This part hangs one rear wheel drive outside a spraying vehicle's frame rail. With the axle as datum, the rail's outer face spans 130 to 170 mm above it, and the tail plate's front face stands 149 mm to the rear, from 119 mm up. A 3 mm arch across the frame meets the part's inner face 66 to 69 mm forward of the axle, from 52 below to 103 above. The drive centres on a 64 mm pilot and is held by six M6 screws on an 84 mm circle, the first pointing rearward. A 6 mm pin on that circle, 150 degrees from the first screw, sits above the axle on one side of the vehicle and below it on the other. The drive is lifted in from below while 46 mm inboard, with its 20 mm shaft crossing the part's plane. Each wheel brings 400 N of weight at the tyre's middle, 68 mm outward of the rail's face, 280 N sideways at the ground 165 mm below the axle, and 69 N m of torque. The tyre leaves 15 mm outward of the rail's face. Make 600 a year, for wet use.

One flat outline can serve both sides of the vehicle if it is simply turned over, so I laser cut it from 6 mm S355 and give it two pin holes, mirrored about the axle's level. It is welded to rail, tail plate and arch, then galvanised with the frame.

The pilot hole is 64.4 mm and opens downward into a 22 mm slot. The 20 mm shaft rises through the slot, and the drive then moves outward onto its seat.

The side force decides the rest. Beside the window, 85 mm above the axle, two limbs of 26 and 31 mm remain. Alone, they would see 280 × 250 N mm and, on the wheel that is pulled outward, 400 × 65 N mm more from the weight. That is 96,000 N mm on 344 mm³, about 280 MPa at every turn, which is too much near welds. So the forward edge runs straight down, 76 mm from the axle, and leaves 7 mm beyond the arch for its weld.

CAD program (build123d, mm):

```python
"""Rear plate."""

import math
from build123d import *

TYRE_D = 330
WHEELBASE = 484
AXLE_Z = TYRE_D / 2
SIDES = (-1, 1)
RAIL_TOP = 335
TAIL_Y = 391
MAST_FOOT = 284
PLATE_T, PLATE_R, PLATE_SLOT, PLATE_HEEL = 6, 60, 22, 76
PLATE_WINDOW = [(-50, 62), (44, 62), (60, 116), (-50, 116)]
PLATE_REACH, PLATE_SHELF = 181, 92  # from the axle, along and up
BUMPER_BOLTS = [(90, 120), (145, 103), (169, 103)]  # from the front axle, forward and up
COVER_SCREWS = [(-7, 184), (164, 184)]
PILOT_D = 64
MOUNT_R, CLOCK_WAY, CLOCK_D = 42, 150, 6


def polar(r, angle, about=(0, 0)):
    return about[0] + r * math.cos(math.radians(angle)), about[1] + r * math.sin(math.radians(angle))


MOUNT_SCREWS = [polar(MOUNT_R, a) for a in range(0, 360, 60)]
CUT = Mode.SUBTRACT


def outline(points, radius=0):
    """A face through (u, v) or (u, v, corner radius)."""
    with BuildSketch(mode=Mode.PRIVATE) as s:
        Polygon(*[p[:2] for p in points], align=None)
        for u, v, r in [(*p, radius)[:3] for p in points]:
            if r:
                fillet(s.vertices().sort_by_distance((u, v, 0))[0], r)
    return s.sketch


front = False

top = RAIL_TOP - AXLE_Z
if front:
    ears = [q for u, v in COVER_SCREWS[::-1] for q in ((u + 12, top), (u + 12, v + 9, 6), (u - 12, v + 9, 6), (u - 12, top))]
    rim = [(84, PLATE_SHELF, 10), (PLATE_REACH, PLATE_SHELF, 6), (PLATE_REACH, top), *ears]
else:
    rim = [(84, PLATE_SHELF, 10), (TAIL_Y - WHEELBASE / 2, MAST_FOOT - AXLE_Z), (TAIL_Y - WHEELBASE / 2, top)]
with BuildPart() as p:
    with BuildSketch():
        add(outline([(-PLATE_HEEL, top, 4), (-PLATE_HEEL, -PLATE_R + 6, 4), (PLATE_R - 22, -PLATE_R + 6, 25), (PLATE_R, 0, 60), *rim]))
        add(outline(PLATE_WINDOW, 14), mode=CUT)
        Circle(PILOT_D / 2 + 0.2, mode=CUT)
        Rectangle(PLATE_SLOT, PLATE_R, align=(Align.CENTER, Align.MAX), mode=CUT)  # the wheel shaft rises through it
        with Locations(MOUNT_SCREWS + BUMPER_BOLTS * front):
            Circle(3.3, mode=CUT)
        with Locations([polar(MOUNT_R, s * CLOCK_WAY) for s in SIDES]):
            Circle(CLOCK_D / 2 + 0.2, mode=CUT)  # for the drive's clocking pin, on the left or the right
        if front:
            with Locations(COVER_SCREWS):
                Circle(2, mode=CUT)
    extrude(amount=PLATE_T)

result = p.part
```
